Cryovials travel through a filling machine 24 at a time, in six rows of four at 18 mm pitch, in a carrier with the SBS footprint of 127.76 x 85.48 mm that drops into a nest of 128.4 x 86.2 mm. A closed 2 ml vial is 12.4 mm across and 48 mm high, with its cap on the top 15 mm and a keyed foot 9.6 x 4 mm, 3 mm high; the 5 ml vial is alike but 96 mm high, and goes in the same carrier on a lower nest; bits on the same pitch come down on all caps together, find a cap up to 1.5 mm off centre, press each with up to 13.3 N and turn it with about 0.18 N m, which the foot must resist. Vials go in and out by hand, spilled liquid must not stay under them, the carrier is wiped with 70% ethanol, and with five to a machine we need 300 a year.

What sets the pockets is how far a cap may stray from its bit. They are 12.7 mm across and 28 mm deep. A 48 mm vial leaning as far as pocket and slot allow puts its cap 0.36 mm off, and the nest adds 0.48 mm, so about 0.8 of the 1.5 mm is used. In a pocket 12 mm deep it would be 1.6 mm.

The 96 mm vial sets the depth. Its cap strays 0.92 mm by leaning and 1.4 mm with the nest. That leaves 0.1 mm, so the pockets may be milled at most 0.03 mm over size. In pockets 12.9 mm across and 20 mm deep, even with a 10 mm slot that holds the foot at both ends, it would stray 1.73 mm by leaning and 2.2 mm with the nest, 0.7 mm more than the bit can find. Much deeper they cannot be, for the cap of the 48 mm vial begins 38 mm above the carrier's underside.

The vial's body rests on the pocket floor, 8 mm above the underside, and its foot drops into a 15 x 4.4 mm slot, whose width stops it turning. The slot also drains spills while a vial is in. It is cut the whole height of the carrier, up through the pocket's walls, so that it opens 1.3 mm past the vial at both ends; 3 mm of wall stays between slots. The vial's flat bottom, 12.4 mm across, would cover all of a 10 mm slot, and liquid would stay there until the vial is lifted out. Through the floor alone even the 15 mm slot would open only the 0.15 mm between vial and pocket, which holds liquid. In the machine the spills land on the nest's floor, 5 mm below the foot, and are wiped up there when the carrier is out. The slot is milled from above and below, 18 mm deep from each side, with a 4 mm cutter.

The block is 36 mm high, which leaves 2 mm free under the caps. A 0.6 mm chamfer leads each vial in, and 5.3 mm of wall stays between pockets.

I mill it from polycarbonate, which takes knocks without chipping; 300 a year do not call for a mould. Alcohol can craze this plastic where it is stressed, so the wipe is to be tested.

CAD program (FreeCAD, mm):

```python
"""Rack."""

import FreeCAD as App
import Part
from FreeCAD import Vector

RACK = (127.76, 85.48, 36)
PITCH = 18
COLUMNS = 6
ROWS = 4
POCKET_D, RACK_FLOOR = 12.7, 5
KEY = (15, 4.4, 3)  # slot for the vial's foot; it is longer than the vial is wide, to drain spills
CHANNELS = [PITCH * (k - (ROWS - 1) / 2) for k in range(ROWS)]
WELLS = [(PITCH * (i - (COLUMNS - 1) / 2), y) for i in range(COLUMNS) for y in CHANNELS]


def slot(length, width, height):
    """An upright slot along x, centred on the origin, standing on z = 0."""
    r = width / 2
    x = length / 2 - r
    outline = Part.Wire([
        Part.LineSegment(Vector(-x, -r, 0), Vector(x, -r, 0)).toShape(),
        Part.Arc(Vector(x, -r, 0), Vector(x + r, 0, 0), Vector(x, r, 0)).toShape(),
        Part.LineSegment(Vector(x, r, 0), Vector(-x, r, 0)).toShape(),
        Part.Arc(Vector(-x, r, 0), Vector(-x - r, 0, 0), Vector(-x, -r, 0)).toShape(),
    ])
    return Part.Face(outline).extrude(Vector(0, 0, height))


rack = Part.makeBox(*RACK, Vector(-RACK[0] / 2, -RACK[1] / 2, 0))
rack = rack.makeFillet(3, [e for e in rack.Edges if abs(e.Length - RACK[2]) < 1e-6])

bottom = RACK_FLOOR + KEY[2]
lip = 0.6
pocket = Part.makeCylinder(POCKET_D / 2, RACK[2] - lip - bottom, Vector(0, 0, bottom))
countersink = Part.makeCone(POCKET_D / 2, POCKET_D / 2 + lip, lip, Vector(0, 0, RACK[2] - lip))
well = pocket.multiFuse([countersink, slot(KEY[0], KEY[1], RACK[2])])  # the slot opens the pocket's walls too

result = rack.cut([well.translated(Vector(x, y, 0)) for x, y in WELLS])
Part.show(result)
```
